Chassis and cooler of a wall-mounted servo amplifier without a fan.

- Datum: front lower left corner; x right, y back, z up.
- Cabinet wall at y = 135: M5 screws at x 5.5, z 6 and 162.
- Power board: left face at x = 29.9. M3 screws at (y, z) 26/157, 68.5/157, 68.5/71, 118/157, 118/11.5, 22/11.5.
- Power module: 24 × 38, centred on y 98, z 112, cooling face at x = 25.5, leads 1.75 above it; two M3, 33.5 apart. About 20 W.
- Brake resistor: 21 × 5.2 × 52, 10 W, near the rear, with two leads 2 thick. Two clamps hold resistor and leads: M3 screws at (y, z) 118/71 and 118/38.
- Capacitors fill the left side back to y = 59.5.
- Display board: back at y = 11.6, z 142 to 165; keys push on it.
- M4 earth screw at the front: x 39.5, z 7.8.
- Plastic case slides on from the front and must latch.
- 40 °C air; room 60 × 190.
- 100,000 a year.

Fins, bosses, arms and latches in one piece call for die casting in A380. Only the earth terminal's nose is milled; the screw holes are drilled and tapped.

Five upright fins, 10 apart, let air rise between them. They are 3.1 thick at the root with 2° of draft. At the top and bottom they step back to give a hex driver room at the M5 screws. It can't come in square: the two inner fins and the case stand in line with the screws and leave only 57 free in front of the back plate. It must slant past the case, about 8° from above at the upper screw and 4° from below at the lower. So the screws should have socket heads, turned with a 4 mm ball-ended driver whose blade is at least 150 long; neighbours can stay in place.

The base is 3.7 thick and starts at y = 62.6, behind the capacitors. Two arms reach forward from it: the upper ends 0.3 behind the display board and backs it, the lower carries a board boss and the earth block.

The module lies on an 18 × 42 pad, narrower than its body and 1.5 high, so its leads keep 3.2 from the metal.

A pocket near the back plate takes the resistor, and a groove below it takes the leads. Barbs on one inner fin and on two ribs latch the case.

The model, in FreeCAD:

```python
"""Heat sink."""

import math

import FreeCAD as App
import Part
from FreeCAD import Vector

IN_DRAFT = 3
CAST_R = 0.8
BOARD_T = 1.6
AMP_W, AMP_H, AMP_D = 50, 168, 135
SINK_X, SINK_BASE_X, SINK_FRONT, SINK_EDGE = 24, 20.3, 62.6, 0.4
BACK_T, BACK_ROOT_T = 3, 3.7
FIX_X, FIX_Z, FIX_D = 5.5, 6, 6  # hole and slot for M5, 156 apart
FINS, FIN_Y, FIN_PITCH, FIN_ROOT, FIN_DRAFT = 5, 123, 10, 3.1, 2
FIN_SHOULDER = [(0, 153), (11.3, 156.3), (12.3, 167.2)]  # the fins step back to clear the fixing screws
FIN_BLENDS = (8, 4.5, 5)
EJECTOR_D = 5.6
EJECTORS = [(30, 74, 138), (44, 84, 124), (30, 94, 138), (44, 84, 124), (30, 74, 138)]  # heights on each fin, from the back
INNER_FINS, INNER_FIN_X = (73, 64.3), 2.25
POCKET_Z, POCKET_Y, POCKET_FLOOR, POCKET_WALL = (44, 98), (124.4, 131.3), 3, 3
POCKET_BLEND = 3.7  # the gap between the last fin and the back plate ends round on the pocket
BACK_NOTCH_Z, BACK_NOTCH_X, BACK_NOTCH_R = (32, 41), 9, 4
LOW_ARM = (2.9, 3.2, 15.5)  # front end, lower and upper edge
EARTH_BLOCK, EARTH_X, EARTH_Z, EARTH_FLAT = (45, 9.7, 12.4), 39.5, 7.8, 5.5
EARTH_FACE, EARTH_STOCK = -0.5, 0.8  # the seat stands proud of the case, so that a ring lug lies flat on it
BOSS_D = 7.4
STANDOFF_AT = [(26, 157), (68.5, 157), (68.5, 71)]
BOARD_SCREWS = [(118, 157), (118, 11.5), (22, 11.5)]
HOOK_Z, HOOK_Y, HOOK_T, HOOK_TIP, HOOK_CATCH = (26, 142), 125, 4, 48.4, 128.4  # ribs that catch the case's right wall
BARB_H, BARB_W = 0.9, 8
MODULE_AT = (98, 112)
MODULE_SCREWS = 33.5
PAD_X, PAD = 25.5, (18, 42)  # a pedestal narrower than the module keeps its leads 3.2 from the earthed metal
CLAMP_AT = [(118, 71), (118, 38)]
GRIP_Y = 123.2
GRIP_W = 4.4
GRIP_DEPTH = 1.8
GRIP_Z = (28.5, 47.5)
WALL = 2.6
STEP_Z = 4.3
TAB_Z = (19, 149)
TAB_WINDOW = (70.6, 73.5, 10)
WINDOW_FLANGE_T = 1.1
BUTTON_COLLAR_T = 1.05
SWITCH_H = 5
BUTTON_PLAY = 0.25  # free travel before it meets its switch
PLUNGER_Y = WALL + WINDOW_FLANGE_T + BUTTON_COLLAR_T + BUTTON_PLAY
DISPLAY_Y = PLUNGER_Y + SWITCH_H
ARM_PLAY = 0.3  # the display board slides in past the heat sink's top arm, which backs it when a key is pressed
TOP_ARM = (DISPLAY_Y + BOARD_T + ARM_PLAY, 153, 161)  # front end, lower and upper edge
POWER_X = 29.9


def slope(depth, angle):
    return depth * math.tan(math.radians(angle))


def outline(points, radii=None):
    """A closed wire through the points, with a radius for each corner (0 leaves it sharp)."""
    radii = radii or [0] * len(points)
    corners = []
    for k, (corner, radius) in enumerate(zip(points, radii)):
        if not radius:
            corners.append([corner])
            continue
        u = (points[k - 1] - corner).normalize()
        v = (points[(k + 1) % len(points)] - corner).normalize()
        half = u.getAngle(v) / 2
        reach = radius / math.tan(half)
        middle = corner + (u + v).normalize() * (radius / math.sin(half) - radius)
        corners.append([corner + u * reach, middle, corner + v * reach])
    edges = []
    for k, corner in enumerate(corners):
        edges.append(Part.LineSegment(corners[k - 1][-1], corner[0]).toShape())
        if len(corner) > 1:
            edges.append(Part.Arc(*corner).toShape())
    return Part.Wire(edges)


def prism(wire, direction):
    return Part.Face(wire).extrude(direction)


def drafted(wire, direction, angle):
    """A prism that narrows along direction by the draft angle."""
    end = wire.makeOffset2D(-slope(direction.Length, angle), 2).Wires[0]
    return Part.makeLoft([wire, end.translated(direction)], True, True)


def block(x0, x1, y0, y1, z0, z1):
    return Part.makeBox(x1 - x0, y1 - y0, z1 - z0, Vector(x0, y0, z0))


FIN_AT = [FIN_Y - FIN_PITCH * k for k in range(FINS)]
MODULE_SCREW_AT = [(MODULE_AT[0], MODULE_AT[1] + side * MODULE_SCREWS / 2) for side in (-1, 1)]
BOSS_AT = STANDOFF_AT + BOARD_SCREWS
POCKET_MID = (sum(POCKET_Y) / 2, sum(POCKET_Z) / 2)


def level_plane(z, points):
    """Points at one height, given as X and Y."""
    return [Vector(x, y, z) for x, y in points]


def side_plane(x, points):
    """Points on a plane along the boards, given as Y and Z."""
    return [Vector(x, y, z) for y, z in points]


def front_plane(y, points):
    """Points on a plane along the front, given as X and Z."""
    return [Vector(x, y, z) for x, z in points]


def span(u0, u1, v0, v1):
    """The corners of a rectangle from edge to edge."""
    return [(u0, v0), (u1, v0), (u1, v1), (u0, v1)]


def fin_profile():
    """A fin seen from the front: it steps back at the top and the bottom."""
    top = AMP_H - SINK_EDGE - 0.15
    upper = FIN_SHOULDER + [(SINK_BASE_X, top)]
    radii = [*FIN_BLENDS, 0]
    points = upper + [(x, AMP_H - z) for x, z in reversed(upper)]
    return outline(front_plane(AMP_D, points), radii + radii[::-1])


def sink_fins():
    tip = FIN_ROOT / 2 - slope(SINK_BASE_X, FIN_DRAFT)
    comb = [(SINK_BASE_X, SINK_FRONT), (SINK_X, SINK_FRONT), (SINK_X, AMP_D), (SINK_BASE_X, AMP_D)]
    radii = [0] * 4
    for y in FIN_AT:
        comb += [(SINK_BASE_X, y + FIN_ROOT / 2), (0, y + tip), (0, y - tip), (SINK_BASE_X, y - FIN_ROOT / 2)]
        radii += [CAST_R, 0, 0, CAST_R]
    fins = prism(outline(level_plane(0, comb), radii), Vector(0, 0, AMP_H))
    fins = fins.common(prism(fin_profile(), Vector(0, -AMP_D, 0)))
    ejectors = [  # where the ejector pins push
        Part.makeCone(EJECTOR_D / 2, EJECTOR_D / 2 - slope(SINK_BASE_X, FIN_DRAFT), SINK_BASE_X, Vector(SINK_BASE_X, y, z), Vector(-1, 0, 0))
        for y, heights in zip(FIN_AT, EJECTORS) for z in heights
    ]
    return fins.fuse(ejectors)


def sink_casting():
    """The heat sink as the die leaves it, with machining stock on the earth terminal's seat. The die parts at the base's inner face."""
    back, root = AMP_D - BACK_T, AMP_D - BACK_ROOT_T
    # back plate with its fixing hole and slot
    plate = [(0, AMP_D), (0, back), (SINK_X, root), (AMP_W, back), (AMP_W, AMP_D)]
    sink = prism(outline(level_plane(0, plate)), Vector(0, 0, AMP_H))
    edge = [(0, SINK_EDGE), (SINK_X, 0), (AMP_W, SINK_EDGE)]
    edge += [(x, AMP_H - z) for x, z in reversed(edge)]
    sink = sink.common(prism(outline(front_plane(AMP_D, edge)), Vector(0, -AMP_D, 0)))
    fix_r = FIX_D / 2 + 0.15
    hole = Part.makeCone(fix_r, fix_r - slope(BACK_ROOT_T, IN_DRAFT), BACK_ROOT_T, Vector(FIX_X, AMP_D, AMP_H - FIX_Z), Vector(0, -1, 0))
    left, right = FIX_X - fix_r, FIX_X + fix_r
    sides = Part.makePolygon(front_plane(AMP_D, [(left, FIX_Z), (left, -FIX_D / 2), (right, -FIX_D / 2), (right, FIX_Z)]))
    arc = Part.Arc(*front_plane(AMP_D, [(right, FIX_Z), (FIX_X, FIX_Z + fix_r), (left, FIX_Z)])).toShape()
    slot = drafted(Part.Wire(sides.Edges + [arc]), Vector(0, -BACK_ROOT_T, 0), IN_DRAFT)
    sink = sink.cut([hole, slot])

    # base, with two arms that reach forward to carry the boards and the earth screw
    top, low = AMP_H - SINK_EDGE, 0
    base = [(SINK_FRONT, low), (back + 1, low), (back + 1, top), (SINK_FRONT, top), (SINK_FRONT, TOP_ARM[2]), (TOP_ARM[0], TOP_ARM[2]), TOP_ARM[:2], (SINK_FRONT, TOP_ARM[1]),
            (SINK_FRONT, LOW_ARM[2]), (LOW_ARM[0], LOW_ARM[2]), LOW_ARM[:2], (SINK_FRONT, LOW_ARM[1])]
    sink = sink.fuse(drafted(outline(side_plane(SINK_X, base)), Vector(SINK_BASE_X - SINK_X, 0, 0), FIN_DRAFT))
    sink = sink.fuse(sink_fins())

    # two full fins behind the case's side: one shuts the front bay, one carries the barbs
    near, far = INNER_FINS[0] - FIN_ROOT / 2, INNER_FINS[0] + FIN_ROOT / 2
    barbed = [(near, STEP_Z), (far, STEP_Z), (far, top - 0.2), (near, top - 0.2)]
    for z in reversed(TAB_Z):
        z0, z1 = z - BARB_W / 2 - 0.7, z + BARB_W / 2 + 0.7
        barbed += [(near, z1), (TAB_WINDOW[0] - 0.4, z1), (TAB_WINDOW[0] - 0.4, z0), (near, z0)]
    plain = span(INNER_FINS[1] - FIN_ROOT / 2, INNER_FINS[1] + FIN_ROOT / 2, STEP_Z, top - 0.2)
    for fin in (barbed, plain):
        sink = sink.fuse(drafted(outline(side_plane(SINK_BASE_X, fin)), Vector(INNER_FIN_X - SINK_BASE_X, 0, 0), FIN_DRAFT))
    for z in TAB_Z:
        catch = TAB_WINDOW[1] - 0.1
        barb = [(INNER_FIN_X, TAB_WINDOW[0] + 0.3), (INNER_FIN_X, catch), (INNER_FIN_X - BARB_H, catch), (INNER_FIN_X - BARB_H, catch - 0.7)]
        sink = sink.fuse(prism(outline(level_plane(z - BARB_W / 2, barb)), Vector(0, 0, BARB_W)))

    # pocket of the regenerative resistor, between the last fin and the back plate
    shoulder = POCKET_Z[1] + POCKET_WALL + POCKET_BLEND
    y0, y1, z0, z1 = FIN_Y - 0.9, back + 1.8, POCKET_Z[0] - POCKET_WALL, shoulder - 0.5
    half = math.sqrt(POCKET_BLEND**2 - (shoulder - z1)**2)
    start, end = (POCKET_MID[0] - half, z1), (POCKET_MID[0] + half, z1)
    sides = Part.makePolygon(side_plane(SINK_BASE_X, [start, (y0, z1), (y0, z0), (y1, z0), (y1, z1), end]))
    arc = Part.Arc(*side_plane(SINK_BASE_X, [end, (POCKET_MID[0], shoulder - POCKET_BLEND), start])).toShape()
    sink = sink.fuse(drafted(Part.Wire(sides.Edges + [arc]), Vector(0.3 - SINK_BASE_X, 0, 0), FIN_DRAFT))

    # notch in the back plate below it, with a rounded mouth
    z0, z1 = BACK_NOTCH_Z
    notch = [(-1, z0 - 2 * BACK_NOTCH_R), (0, z0 - 2 * BACK_NOTCH_R), (0, z0), (BACK_NOTCH_X, z0),
             (BACK_NOTCH_X, z1), (0, z1), (0, z1 + 2 * BACK_NOTCH_R), (-1, z1 + 2 * BACK_NOTCH_R)]
    radii = [0, 0] + [BACK_NOTCH_R] * 4 + [0, 0]
    sink = sink.cut(prism(outline(front_plane(AMP_D, notch), radii), Vector(0, FIN_Y + FIN_ROOT / 2 - AMP_D, 0)))
    pocket = outline(side_plane(SINK_X, span(*POCKET_Y, *POCKET_Z)), [1.5] * 4)
    sink = sink.cut(drafted(pocket, Vector(POCKET_FLOOR - SINK_X, 0, 0), FIN_DRAFT))
    (start, end), floor = GRIP_Z, SINK_X - GRIP_DEPTH  # the leads' groove, with a ramp at each end
    ramps = [(SINK_X, start), (SINK_X, end), (floor, end - 2 * GRIP_DEPTH), (floor, start + 2 * GRIP_DEPTH)]
    sink = sink.cut(prism(outline(front_plane(GRIP_Y - GRIP_W / 2, ramps)), Vector(0, GRIP_W, 0)))

    # bosses of the boards, the module's pad, the earth block and the hooks
    for y, z in BOSS_AT:
        height = POWER_X - SINK_X
        sink = sink.fuse(Part.makeCone(BOSS_D / 2, BOSS_D / 2 - slope(height, IN_DRAFT), height, Vector(SINK_X, y, z), Vector(1, 0, 0)))
    (y, z), (width, height) = MODULE_AT, PAD
    pad = outline(side_plane(SINK_X, span(y - width / 2, y + width / 2, z - height / 2, z + height / 2)), [1.5] * 4)
    sink = sink.fuse(drafted(pad, Vector(PAD_X - SINK_X, 0, 0), IN_DRAFT))
    earth = outline(side_plane(SINK_X, span(EARTH_FACE - EARTH_STOCK, EARTH_BLOCK[1], LOW_ARM[1], EARTH_BLOCK[2])))
    sink = sink.fuse(drafted(earth, Vector(EARTH_BLOCK[0] - SINK_X, 0, 0), 1.1))
    for z in HOOK_Z:
        hook = outline(side_plane(SINK_X, span(HOOK_Y, back + 1.5, z - HOOK_T / 2, z + HOOK_T / 2)))
        sink = sink.fuse(drafted(hook, Vector(HOOK_TIP - SINK_X, 0, 0), 1.2))
        barb = [(HOOK_TIP, HOOK_Y + 0.6), (HOOK_TIP + BARB_H, HOOK_CATCH - 0.8), (HOOK_TIP + BARB_H, HOOK_CATCH), (HOOK_TIP, HOOK_CATCH)]
        sink = sink.fuse(prism(outline(level_plane(z - HOOK_T / 2 + 0.6, barb)), Vector(0, 0, HOOK_T - 1.2)))
    return sink.removeSplitter()


def make_heat_sink():
    sink = sink_casting()
    sink = sink.cut([
        Part.makeCylinder(3 / 2, POWER_X - SINK_BASE_X, Vector(SINK_BASE_X, y, z), Vector(1, 0, 0))
        for y, z in BOSS_AT + MODULE_SCREW_AT + CLAMP_AT
    ])
    # the earth terminal's nose reaches through the case's front
    sink = sink.cut(block(SINK_X, EARTH_BLOCK[0], EARTH_FACE - EARTH_STOCK, EARTH_FACE, 0, EARTH_BLOCK[2]))
    sink = sink.cut(block(SINK_X, EARTH_X - EARTH_FLAT, EARTH_FACE, LOW_ARM[0], 0, EARTH_BLOCK[2]))
    sink = sink.cut(Part.makeCylinder(4 / 2, EARTH_BLOCK[1] - EARTH_FACE, Vector(EARTH_X, EARTH_FACE, EARTH_Z), Vector(0, 1, 0)))
    return sink.removeSplitter()


result = make_heat_sink()
Part.show(result)
```
